Design the floor of a shaker's sheet-steel cabinet. It lies on a thick deck plate and is welded to the cabinet's walls and to the chamber's supports above it. Measure from the cabinet's centre, x to the right and y to the back. The walls' inner faces are at x = ±628.5 and y = -368.5, with 2 mm inside corner radii; the rear edge ends at y = 367. Six M8 bolts come up at x = -470, -140 and 190, y = ±198, and two go down at x = 513, y = ±117.

The drive stands on the deck itself: a 100 mm flange centred at (-140, 0), and a motor slot in the deck, 122 x 90 mm, at (-392, 0). A 9.5 mm drain tube passes at (-354, -110). Motor leads need a grommet for a 20 mm hole at (500, 170). The deck reaches x = -510 to 538 and y = ±286, and has a window of 520 x 330 mm centred at (195, 0), which the floor must cover. We make 400 a year.

Flange, motor slot and drain tube lie close together, so one opening serves all three: 417 x 300 mm, from x = -497 to -80. It leaves 10 mm beside the flange, 44 beyond the motor slot and 35 beside the drain tube. The opening stays inside the deck's outline and ends 15 mm short of the deck's window, so the deck closes it from below. Between it and the bolt holes 43 mm of sheet remains on either side.

The piece is laser-cut from 3.04 mm DC01, flat, with no bends. The sheet welds readily to the cabinet's walls and is powder-coated with them. The front corners have 2 mm radii to sit in the wall's bends; the rear ones are square. The eight bolt holes are 9 mm, which gives the M8 bolts 1 mm to take up the movement of a welded cabinet against a drilled deck.

The part in CadQuery (millimetres):

```python
"""Cabinet floor."""

import cadquery as cq

SIDES = (-1, 1)
THIN = 1.52
THICK = 3.04
THIN_R = 2
CLEAR = {3: 3.4, 4: 4.5, 5: 5.5, 6: 6.6, 8: 9}
HALF_W = 630
HALF_D = 370
BACK_Y = HALF_D - THICK
MOTOR_WAY = (500, 170)
WIRE_HOLE = 20
CX = -140
PANEL_BOLTS = [(513, s * 117) for s in SIDES]
CENTRES = 252
MOTOR_PLATE = (160, 150)
BEARER_BOLTS = [(x, 198) for x in (-330, 0, 330)]

CABINET_BOLTS = [(CX + x, s * y) for s in SIDES for x, y in BEARER_BOLTS]

# the deck closes this opening
opening = (
    cq.Workplane("XY", origin=(CX + 60 - (CENTRES + 165), -MOTOR_PLATE[1], 0))
    .box(CENTRES + 165, 2 * MOTOR_PLATE[1], THICK, centered=False)
    .edges("|Z")
    .fillet(15)
)

result = (
    cq.Workplane("XY", origin=(THIN - HALF_W, THIN - HALF_D, 0))
    .box(2 * (HALF_W - THIN), BACK_Y + HALF_D - THIN, THICK, centered=False)
    .edges("|Z")
    .edges("<Y")
    .fillet(THIN_R)
    .cut(opening)
    .faces(">Z")
    .workplane(origin=(0, 0, 0))
    .pushPoints(CABINET_BOLTS + PANEL_BOLTS)
    .hole(CLEAR[8])
    .faces(">Z")
    .workplane(origin=(0, 0, 0))
    .pushPoints([MOTOR_WAY])
    .hole(WIRE_HOLE)
)
```
